One per robot, 30 a year: the cross rail under the front edge of a harvest crate. Measure from the robot's middle.

Two bearers, 20 × 20 mm slotted profile with tapped ends (M5), butt against its rear side at ±130 mm. At each end sits a plastic corner that holds the crate. Its end wall bears on the rail's end face at ±283 mm, with an M5 screw on the rail's axis, and its front wall lies on the rail's front face, with M4 screws at ±205 and ±265. The corners' ledges are drawn for a rail 20 mm high.

The crate holds 20 kg. With the fruit heaped to one side, 150 N comes down on one end. Juice and water will run over it.

The corners want screws along the front face and into the ends, and slotted profile offers both. I saw 20 × 20 mm profile in 6063-T6 to 566 mm. At this volume a special section or a weldment would bring nothing.

Each end stands 153 mm out from its bearer. 150 N there make 23 N m; on the section modulus of roughly 730 mm³ that the cross hole leaves there, that is about 31 MPa, so the small profile is enough.

At ±130 mm a 5.5 mm hole goes through for the screw into the bearer's end. A 10 mm counterbore, 6 mm deep, opens the slot's mouth, so the head bears on the slot's solid floor and not on its thin lips.

The core hole is tapped M5 at both ends, 16 mm deep, for the corners. Their M4 screws use nuts in the front slot, so those places need no drilling.

CAD program (build123d, mm):

```python
"""Cradle front rail. z runs along it from one end, so that the robot's middle lies at z = 283; x points to the front, and y up."""

import math
from build123d import *

PX, NX, PY, NY, PZ, NZ = (Vector(v) for v in ((1, 0, 0), (-1, 0, 0), (0, 1, 0), (0, -1, 0), (0, 0, 1), (0, 0, -1)))
SIDES = (-1, 1)
CUT = Mode.SUBTRACT
CLEAR = {2: 2.4, 2.5: 2.9, 3: 3.4, 4: 4.5, 5: 5.5, 6: 6.6}  # ISO 273, medium
BAR = 20
SLOT = ((3.1, 0), (3.1, 1.8), (5.5, 1.8), (5.5, 3), (2.5, 6))  # half width, depth
CORE_HOLE, END_TAP, JOINT_BORE, JOINT_SEAT = 4.2, 16, 10, 6
HALF = 140
RAIL_Y = HALF - BAR / 2
CRADLE_HALF = 283


def spot(at, way=PZ, x_dir=None):
    return Plane(at, x_dir=x_dir, z_dir=way).location


def on(z, points):
    return [(x, y, z) for x, y in points]


def bosses(d, points, way, length, mode=Mode.ADD):
    with Locations(*[spot(p, way) for p in points]):
        Cylinder(d / 2, length, align=(Align.CENTER, Align.CENTER, Align.MIN), mode=mode)


def holes(d, points, way, depth):
    bosses(d, points, way, depth, CUT)


def outline(points):
    """A face through (x, y) corners; (x, y, r) rounds one."""
    flat = [p[:2] for p in points]
    clockwise = sum(a[0] * b[1] - b[0] * a[1] for a, b in zip(flat, flat[1:] + flat[:1])) < 0
    face = Face(Wire.make_polygon(flat[::-1] if clockwise else flat))
    for x, y, radius in (p for p in points if len(p) > 2 and p[2]):
        face = face.fillet_2d(radius, [min(face.vertices(), key=lambda v: math.hypot(v.X - x, v.Y - y))])
    return face


def both_halves(points):
    """An outline that is symmetric about the x axis, from its upper half."""
    return [*points, *[(p[0], -p[1], *p[2:]) for p in reversed(points) if p[1]]]


def t_slot(x, y, angle):
    """The slot whose mouth lies at (x, y) and looks toward angle."""
    return Pos(x, y) * Rot(0, 0, angle) * outline(both_halves([(1, SLOT[0][0]), *[(-depth, half) for half, depth in SLOT[1:]]]))


def profile_section(cells=1):
    """20 x 20 slotted profile, or 20 x 60 with three cells along y."""
    centres = [(k - (cells - 1) / 2) * BAR for k in range(cells)]
    mouths = [(s * BAR / 2, y, 90 - 90 * s) for y in centres for s in SIDES] + [(0, s * cells * BAR / 2, 90 * s) for s in SIDES]
    with BuildSketch() as section:
        RectangleRounded(BAR, cells * BAR, 1)
        add([t_slot(*mouth) for mouth in mouths], mode=CUT)
        with Locations(*[(0, y) for y in centres]):
            Circle(CORE_HOLE / 2, mode=CUT)
        for y in centres[1:]:
            add(Pos(0, y - BAR / 2) * outline(both_halves([(-8.2, 2.6), (-6, 2.6), (-2.5, 6), (2.5, 6), (6, 2.6), (8.2, 2.6)])), mode=CUT)
    return section.sketch


def joint_holes(points, way):
    """Counterbored cross holes for the screw that draws a tapped profile end against this one."""
    holes(CLEAR[5], points, way, BAR)
    holes(JOINT_BORE, points, way, JOINT_SEAT)


def end_taps(length, ends=SIDES, cores=((0, 0),)):
    for end in ends:
        holes(5, on(length if end > 0 else 0, cores), PZ * -end, END_TAP)


half = CRADLE_HALF
tapped = True

with BuildPart() as rail:
    extrude(profile_section(), 2 * half)
    joint_holes([(BAR / 2, 0, half + s * RAIL_Y) for s in SIDES], NX)
    if tapped:
        end_taps(2 * half)

result = rail.part
```
